This is the fixed half of a 100 A DC contact pair, a wearing part that a fitter changes from the front with one screw. Measured from the axis of the blowout coil above it, a brass bracket offers a flat seat facing down, 28.5 mm below, with an M6 thread 6 mm forward and, 6.5 mm behind the axis, a shoulder 6 mm deep that keeps the contact from turning on its screw; the closed movable contact, 16 mm wide with a 100 mm face radius, bears 28.7 mm forward and 28 mm below, pushing back and up at 20.5° with 17 N after rolling about 3 mm. The arc must pass on to a copper runner whose flat tail has its outer face 26 mm from the axis, facing forward and 25° down; 2,000 a year, plus spares.

I mill it from copper bar, for conductivity, as one profile 16 mm wide, so a worn part is cheap to replace. Inside the profile the corner has a 4.5 mm radius, which a sturdy cutter can run.

The foot is 6.5 mm thick and about 22 mm long under the bracket, with a 6.6 mm hole, so the M6 screw goes in from below. The front rises to the working face, curved at 100 mm radius to match its partner; two such faces roll rather than scrape. Its ends are rounded at 6 mm so that it has no sharp edge for the arc to burn.

Above the face a 30° slope leads the arc up to a tip beside the runner. The back of the tip follows the runner's tail with a gap of 0.5 mm. The arc steps across that, and the contact still comes out without touching the runner.

CAD program (OpenSCAD, mm):

```openscad
/* Stationary contact. */

$fn = 96;

CLEAR = [[3, 3.4], [4, 4.5], [5, 5.5], [6, 6.6], [8, 8.5]];
PIVOT = [-76, 62];
HEAD_AT = [-19, 62.5];
HEAD_TILT = 25;
HEEL = [0.8, -20.5];
INSIDE_R = 4.5;
CONTACT_W = 16;
// both faces roll 3 mm, from where they arc down to this line
FACE_AT = [-22.5, 100.5];
FACE_TILT = 12;
FACE_R = 100;
FACE_END_R = 6;
TIP_SLOPE = 30;
TIP_R = 1.5;
WIPE = 8.5;
BLOWOUT_AT = [-78, 188];
EAR_FRONT = -40;
FIXED_Z = -35;
FIXED_TOP = -28.5;
FIXED_REAR = 6;
FIXED_SCREW_Y = -6;
RUNNER_R = 23;
RUNNER_T = 3;
RUNNER_ANGLE = 205;

eps = 0.1;
spare = 20; // stock behind the rear end, trimmed off after the rounding

// A side-view point of a frame that stands at origin, tilted by angle.
function turned(point, angle, origin = [0, 0]) = origin + [
    point.x * cos(angle) - point.y * sin(angle),
    point.x * sin(angle) + point.y * cos(angle)
];

function polar(length, angle, origin = [0, 0]) = turned([length, 0], angle, origin);

function head(y, z) = turned([y, z], HEAD_TILT, HEAD_AT);

HEEL_AT = head(HEEL.x, HEEL.y);
FACE_OPEN = FACE_AT - HEEL_AT;
FACE_CLOSED = turned(FACE_OPEN, WIPE, HEEL_AT) + PIVOT - BLOWOUT_AT;
FIXED_AT = polar(FACE_R, FACE_TILT + WIPE, FACE_CLOSED);

function runner_tail(r, along) = turned([r, along], RUNNER_ANGLE);

// Where the slope under the runner's tail meets the contact's seat.
function runner_foot(r) =
    runner_tail(r, (FIXED_TOP - r * sin(RUNNER_ANGLE)) / cos(RUNNER_ANGLE));

slope = RUNNER_R + RUNNER_T + 0.5;
tip = runner_tail(slope, 0);
foot = runner_foot(slope);

// This circle curves the face of the contact; blank() rounds both ends of the face.
module crown() {
    translate(FIXED_AT) circle(r = FACE_R, $fn = 720);
}

// Everything between the underside and the slope of the tip, behind the face.
module blank() {
    offset(r = FACE_END_R) offset(delta = -FACE_END_R)
        intersection() {
            crown();
            polygon([
                [EAR_FRONT, FIXED_Z],
                [FIXED_REAR + spare, FIXED_Z],
                polar(60, TIP_SLOPE, tip),
                polar(-20, TIP_SLOPE, tip)
            ]);
        }
}

// The room above the seat and behind the tip.
module seat_room() {
    top = runner_tail(slope, -40);
    polygon([
        [FIXED_REAR + 2 * spare, FIXED_TOP],
        [FIXED_REAR + 2 * spare, top.y],
        top,
        foot
    ]);
}

module profile() {
    difference() {
        // the inner corner at the foot, then the outer one at the tip
        offset(r = -INSIDE_R) offset(delta = INSIDE_R)
            offset(r = TIP_R) offset(delta = -TIP_R)
                difference() {
                    blank();
                    seat_room();
                }
        translate([FIXED_REAR, FIXED_Z - 1]) square(2 * spare);
    }
}

difference() {
    rotate([90, 0, 90])
        linear_extrude(height = CONTACT_W, center = true)
            profile();
    translate([0, FIXED_SCREW_Y, FIXED_Z - eps])
        cylinder(d = lookup(6, CLEAR), h = FIXED_TOP - FIXED_Z + 2 * eps);
}
```
